An air cylinder's two cushions are each set by a stainless needle, and this piece carries the needle's M6 x 0.75 thread and keeps the needle from being screwed out under pressure. It sits in an aluminium housing, in a well 20 mm wide and 13 mm deep; below the well's floor the housing is tapped M12 x 1 for 12 mm, and the needle's 8 mm body, which has its own O-ring further in, must be stopped when its shoulder has come out to 10 mm below the floor. A lock nut, 10 mm across flats and 3 mm high, tightens against the outer end and must stay inside the well, the trapped air reaches 2.2 MPa, and 240 pieces are used a year.

The gland is both the needle's nut and its stop. Its threaded end reaches 10 mm below the well's floor, exactly where the 8 mm body has to be caught, because that body can't pass an M6 hole. The push is small: 2.2 MPa on 50 mm² is 110 N.

I turn it from C360 brass. It cuts freely, and a stainless needle can be adjusted in it without the galling that a stainless thread would risk.

The head is 4 mm high, so the lock nut ends 7 mm above the floor, well inside the 13 mm well. Its hexagon is 14 mm across flats on a 16 mm round, which leaves 2 mm all round for a thin box spanner. A 2 mm relief under the head clears the end of the M12 thread, so the head seats flat on the floor and fixes the stop's depth. Thread locker on the M12 thread keeps it there: all the threads are right-handed, so a needle backed hard against the stop, or a lock nut being undone, could otherwise unscrew the gland under pressure.

CAD program (CadQuery, mm):

```python
"""Needle gland. z = 0 is the threaded inner end and z points out of the well, whose floor is at z = 10."""

import math

import cadquery as cq

GLAND_TAP, GLAND_IN, GLAND_RUN_OUT, GLAND_D, GLAND_H, GLAND_FLATS = (12, 1, 25, 28), 10, (10.5, 8, 2), 16, 4, 14
NEEDLE_M = 6

run_out_d, run_out_z, run_out_w = GLAND_RUN_OUT

# Hexagon with corners on the X axis and flats facing Y
corner_r = GLAND_FLATS / 2 / math.cos(math.radians(30))
hexagon = [
    (corner_r * math.cos(math.radians(a)), corner_r * math.sin(math.radians(a)))
    for a in range(0, 360, 60)
]

head = (
    cq.Workplane("XY", origin=(0, 0, GLAND_IN))
    .circle(GLAND_D / 2)
    .extrude(GLAND_H)
    .intersect(
        cq.Workplane("XY", origin=(0, 0, GLAND_IN))
        .polyline(hexagon)
        .close()
        .extrude(GLAND_H)
    )
)

gland = (
    cq.Workplane("XY")
    .circle(GLAND_TAP[0] / 2)
    .extrude(run_out_z)
    .faces("<Z")
    .chamfer(0.7)
    .faces(">Z")
    .workplane()
    .circle(run_out_d / 2)
    .extrude(run_out_w)
    .union(head)
    .faces(">Z")
    .workplane(origin=(0, 0, 0))
    .hole(NEEDLE_M)
)

result = gland
```
